We need 1,000 a year of the sliding jaw for a parallel air gripper, two per gripper. They share a channel 15.87 high and 11 deep, 38 wide, centred on the bore axis. The second is turned half a turn about that axis.

Between them sits a driver 16 wide, 7 thick and 7.5 long. It rests on the channel's floor when the jaws are closed, and moves 3.5 mm forward along the bore to open them. Centred on each broad side it has a wing 5 wide at 45 degrees, reaching 4.9 from the axis. A 3.8 mm lug on the wing reaches on to 10.7, into the channel's wall. Each wing moves one jaw 3.5 mm outward.

The end face stands 24.6 from the axis when closed. It takes a finger with two 8-32 screws 8.9 apart in height and two 2 mm dowels 7 apart in depth. A 2.48 mm pin with a 2-56 thread stands on top, 11.3 from the axis and 3 mm behind mid-depth.

Loads: 200 N from the wing along the bore, which at 45 degrees puts up to 283 N square on the slot's flank; 80 N at the fingertip, 79 mm ahead. Greased.

Two equal jaws must share one channel and one driver, so each is an L. A full-height heel carries the finger, and an arm passes over one side of the driver. The arms leave 7.05 mm between them, which also keeps the driver upright.

I mill it from 16MnCr5, case-harden it where it slides and grind those faces. The hard skin resists wear, and the core stays tough at the threads. It is 15.82 high and 10.95 deep, which leaves 0.05 mm of play each way.

The arm has a 5.05 mm slot at 45 degrees for the wing. A slanted window, 4.1 mm wide, lets the lug through over the whole stroke.

The arm reaches 8.5 mm past the axis, so 27.5 mm of jaw lies in the channel when closed and 24 when open. That length resists the fingertip's tilt. The dowel holes are 2.03 mm, a slip fit that absorbs pitch error. The pin gets a 2.5 mm seat, 3 deep, so knocks stay off its thread.

The model, in FreeCAD:

```python
"""Jaw, as it stands when closed.

X is its travel, from the bore's axis; Y is its height, from the same axis; Z runs forward from its mid-depth.
FLOOR, JAW_Z and PIN_Z count from the gripper's rear face instead.
"""

import FreeCAD as App
import Part
from FreeCAD import Vector
from math import cos, radians, sin, tan

UNC_2 = {"d": 2.18, "drill": 1.75}
UNC_8 = {"d": 4.17, "drill": 3.4}
DRILL_POINT = 140
LEAD_IN = 0.3
PLAY = 0.05
COAT = 0.03  # what hard anodising takes off the channel's height: 15.9 as milled, 15.87 as coated
JAW_TRAVEL = 3.5
CAM_ANGLE = 45
CAM_SIN, CAM_COS = sin(radians(CAM_ANGLE)), cos(radians(CAM_ANGLE))
STROKE = JAW_TRAVEL / tan(radians(CAM_ANGLE))
BODY_L = 26.2
CHANNEL_W, CHANNEL_L = 15.9, 11
FLOOR = BODY_L - CHANNEL_L
DRIVER_T = 7
WING_W, WING_Y = 5, 4.9
LUG_D = 3.8
ROOT_R = 0.38  # at the foot of each lug, and in the corners of the jaws' slots
JAW_END, JAW_HEEL, JAW_TIP = 24.6, 9, -8.5
JAW_H, JAW_L = CHANNEL_W - PLAY - COAT, CHANNEL_L - PLAY
JAW_Z = FLOOR + CHANNEL_L / 2
ARM_Y, ARM_ROOT_R = (DRIVER_T + PLAY) / 2, 0.76  # the two arms hold the driver upright
SLOT_W, SLOT_Y = WING_W + PLAY, WING_Y + 0.4
SLOT_X = -JAW_TRAVEL / 2
WINDOW_W = LUG_D + 0.3
FINGER_PITCH, FINGER_TAP, FINGER_DRILL = 8.9, 7.7, 9
DOWEL_D = 2
DOWEL_PITCH = 7
DOWEL_PILOT = 1.8
DOWEL_LEAD = 0.15
DOWEL_SLIP, DOWEL_REAM, DOWEL_DRILL = DOWEL_D + 0.03, 3.6, 4.2  # an oversize reamer in the jaw: its play takes up 0.02 of error in the pitch
PIN_X, PIN_Z = 11.3, 17.7
PIN_SEAT, PIN_TAP, PIN_DRILL = 3, 7.8, 8.6  # the seat takes a knock off the pin's thread
PIN_HOLE = 2.5


def turned(profile):
    """A solid of revolution about Z from (diameter, z) corners."""
    points = [Vector(d / 2, 0, z) for d, z in profile]
    face = Part.Face(Part.makePolygon(points + points[:1]))
    return face.revolve(Vector(0, 0, 0), Vector(0, 0, 1), 360)


def point(d):
    """Length of a drill's point."""
    return d / 2 / tan(radians(DRILL_POINT / 2))


def tapped(thread, depth, drill_depth):
    """The room of a blind tapped hole with its countersink."""
    d, drill = thread["d"], thread["drill"]
    return turned([(0, 0), (d + LEAD_IN, 0), (d, -LEAD_IN / 2), (d, -depth), (drill, -depth),
                   (drill, -drill_depth), (0, -drill_depth - point(drill))])


def reamed(d, depth, pilot, drill_depth, lead=LEAD_IN):
    """The room of a blind dowel hole with its lead-in."""
    return turned([(0, 0), (d + 2 * lead, 0), (d, -lead), (d, -depth), (pilot, -depth), (pilot, -drill_depth), (0, -drill_depth - point(pilot))])


def facing(origin, normal):
    return App.Placement(Vector(*origin), App.Rotation(Vector(0, 0, 1), Vector(*normal))).toMatrix()


outline = [(JAW_TIP, JAW_H / 2), (JAW_TIP, ARM_Y), (JAW_HEEL, ARM_Y), (JAW_HEEL, -JAW_H / 2), (JAW_END, -JAW_H / 2), (JAW_END, JAW_H / 2)]
corners = [Vector(x, y, -JAW_L / 2) for x, y in outline]
jaw = Part.Face(Part.makePolygon(corners + corners[:1])).extrude(Vector(0, 0, JAW_L))
arm_root = [e for e in jaw.Edges if e.CenterOfMass.distanceToPoint(Vector(JAW_HEEL, ARM_Y, 0)) < 1e-4]
jaw = jaw.makeFillet(ARM_ROOT_R, arm_root)
long_edges = [e for e in jaw.Edges
              if abs(abs(e.CenterOfMass.y) - JAW_H / 2) < 1e-4 and abs(abs(e.CenterOfMass.z) - JAW_L / 2) < 1e-4]
jaw = jaw.makeChamfer(LEAD_IN, long_edges)

# Cam slot for the wing, window for its lug
slot_h = SLOT_Y - ARM_Y + 1
slot = Part.makeBox(SLOT_W, slot_h, 2 * JAW_L, Vector(-SLOT_W / 2, -slot_h, -JAW_L))
slot_roots = [e for e in slot.Edges if abs(e.CenterOfMass.y) < 1e-4 and abs(e.CenterOfMass.z) < 1e-4]
slot = slot.makeFillet(ROOT_R, slot_roots)
cam = App.Placement(Vector(SLOT_X, SLOT_Y, 0), App.Rotation(Vector(0, 1, 0), -CAM_ANGLE))
jaw = jaw.cut(slot.transformed(cam.toMatrix()))

start = Vector(0, JAW_H / 2, -STROKE / 2)
end = Vector(2 * SLOT_X, JAW_H / 2, STROKE / 2)
along = Vector(CAM_SIN, 0, -CAM_COS) * (WINDOW_W / 2)
across = Vector(CAM_COS, 0, CAM_SIN) * (WINDOW_W / 2)
window = Part.Wire([
    Part.Arc(start + across, start + along, start - across).toShape(),
    Part.LineSegment(start - across, end - across).toShape(),
    Part.Arc(end - across, end - along, end + across).toShape(),
    Part.LineSegment(end + across, start + across).toShape(),
])
jaw = jaw.cut(Part.Face(window).extrude(Vector(0, SLOT_Y - JAW_H / 2, 0)))

# Finger face: two 8-32 UNC threads and two dowel holes
for side in (1, -1):
    thread = tapped(UNC_8, FINGER_TAP, FINGER_DRILL)
    jaw = jaw.cut(thread.transformed(facing((JAW_END, side * FINGER_PITCH / 2, 0), (1, 0, 0))))
    dowel = reamed(DOWEL_SLIP, DOWEL_REAM, DOWEL_PILOT, DOWEL_DRILL, DOWEL_LEAD)
    jaw = jaw.cut(dowel.transformed(facing((JAW_END, 0, side * DOWEL_PITCH / 2), (1, 0, 0))))

# Seat and thread for the target pin
pin = (PIN_X, JAW_H / 2, PIN_Z - JAW_Z)
jaw = jaw.cut(tapped(UNC_2, PIN_TAP, PIN_DRILL).transformed(facing(pin, (0, 1, 0))))
jaw = jaw.cut(Part.makeCylinder(PIN_HOLE / 2, PIN_SEAT, Vector(*pin), Vector(0, -1, 0)))

result = jaw
Part.show(result)
```
